Two roller switches end the up and down travel of a saw frame. They ride on the frame and meet cams on a fixed upright rod. This plate carries them.

Datum: x from the rod's axis; z from the line of the two screws that hold the plate.

- Fixes to the flat edge of a 12 mm frame plate with M6 screws at x = 50 and 100, z = 0. Their button heads are 10.5 mm across.
- Switch bodies are 31 mm wide and run from x = 30 to 97, centred at z = -21 and -56. Each is held by two M4 x 35 screws at x = 42, 10 mm above and below its centre, through 30 mm of body.
- The rollers must be adjustable toward the cams by about 3 mm each way.
- Roller force under 20 N.
- Coolant mist and oil.
- 300 a year.

Both switches have to move together toward the cams, so they share one flat plate and the adjustment sits in the plate's own fixing. Two slots, 13 x 6.6 mm, run along x and give the M6 screws about 3 mm each way.

The plate is 84 x 84 mm, from x = 30 to 114 and z = -74 to 10. It backs both switch bodies fully and covers the frame plate's edge.

Steel 4 mm thick gives the M4 threads a full diameter of engagement, so the switches need no nuts behind. The screws pass 30 mm of body and reach through the plate.

A 20 N roller force, 56 mm below the fixing screws, makes 1.1 N m, which the two screws 50 mm apart hold with 22 N each.

It is laser-cut and tapped. Zinc plating suits a small loose part in coolant mist and keeps the threads usable, where paint would clog them.

The part in build123d (millimetres):

```python
"""Switch plate, drawn where it sits on the saw: the rod's axis is at x = 200, the line of the two fixing screws at z = 771, and the switches seat on the face y = 284."""

import math
from build123d import *

WALL = 4
GLAND_Z0 = 777
BOX_T = 12
SWITCH_Y = 284
SWITCH_X = 242
SWITCH_ZS = (715, 750)
SWITCH_PLATE_SCREWS = [(x, GLAND_Z0 - BOX_T / 2) for x in (250, 300)]
METRIC = {4: (0.7, 4.5, 7, 3, 7, 2.8, 3.2), 5: (0.8, 5.5, 8.5, 4, 8, 3.5, 4.7), 6: (1, 6.6, 10, 5, 10, 4, 5.2), 8: (1.25, 9, 13, 6, 13, 5.3, 6.8),
          10: (1.5, 11, 16, 8, 16, 6.4, 8.4), 12: (1.75, 13.5, 18, 10, 18, 7.5, 10.8), 16: (2, 17.5, 24, 14, 24, 10, 14.8), 20: (2.5, 22, 30, 17, 30, 12.5, 18)}
X, Y, Z = Vector(1, 0, 0), Vector(0, 1, 0), Vector(0, 0, 1)
CUT = Mode.SUBTRACT


def across(axis, at):
    return {"x": Plane.YZ.offset(at), "y": Plane.XZ.offset(-at), "z": Plane.XY.offset(at)}[axis]


def raise_sketch(sketch, axis, start, end, mode, draft=0):
    extrude(sketch.sketch, amount=end - start, dir={"x": X, "y": Y, "z": Z}[axis], taper=draft, mode=mode)


def round_corners(outline, corners):
    for r in sorted({c[2] for c in corners if len(c) > 2 and c[2]}):
        vertices = outline.vertices()
        fillet([min(vertices, key=lambda v: math.dist((v.X, v.Y), c[:2])) for c in corners if c[2:] == (r,)], r)


def prism(axis, corners, start, end, mode=Mode.ADD, draft=0):
    """An outline of corners (u, v) or (u, v, radius), extruded; with a draft it narrows toward the end."""
    with BuildSketch(across(axis, start)) as outline:
        Polygon(*[c[:2] for c in corners], align=None)
        round_corners(outline, corners)
    raise_sketch(outline, axis, start, end, mode, draft)


def rounds(axis, places, d, start, end, mode=Mode.ADD, draft=0):
    with BuildSketch(across(axis, start)) as circles:
        with Locations(*places):
            Circle(d / 2)
    raise_sketch(circles, axis, start, end, mode, draft)


def holes(axis, places, d, start, end):
    rounds(axis, places, d, start, end, CUT)


def slots(axis, places, length, width, turn, start, end, mode=CUT):
    with BuildSketch(across(axis, start)) as outline:
        with Locations(*places):
            SlotOverall(length, width, rotation=turn)
    raise_sketch(outline, axis, start, end, mode)


def frame_of(us, vs, r=0):
    return [(us[0], vs[0], r), (us[1], vs[0], r), (us[1], vs[1], r), (us[0], vs[1], r)]


with BuildPart() as plate:
    prism("y", frame_of((SWITCH_X - 12, SWITCH_X + 72), (SWITCH_ZS[0] - 18, GLAND_Z0 + 4), 4), SWITCH_Y - WALL, SWITCH_Y)
    slots("y", SWITCH_PLATE_SCREWS, 13, METRIC[6][1], 0, SWITCH_Y - WALL, SWITCH_Y)  # to set the rollers to the cams
    holes("y", [(SWITCH_X, z + k) for z in SWITCH_ZS for k in (-10, 10)], 4, SWITCH_Y - WALL, SWITCH_Y)

result = plate.part
```
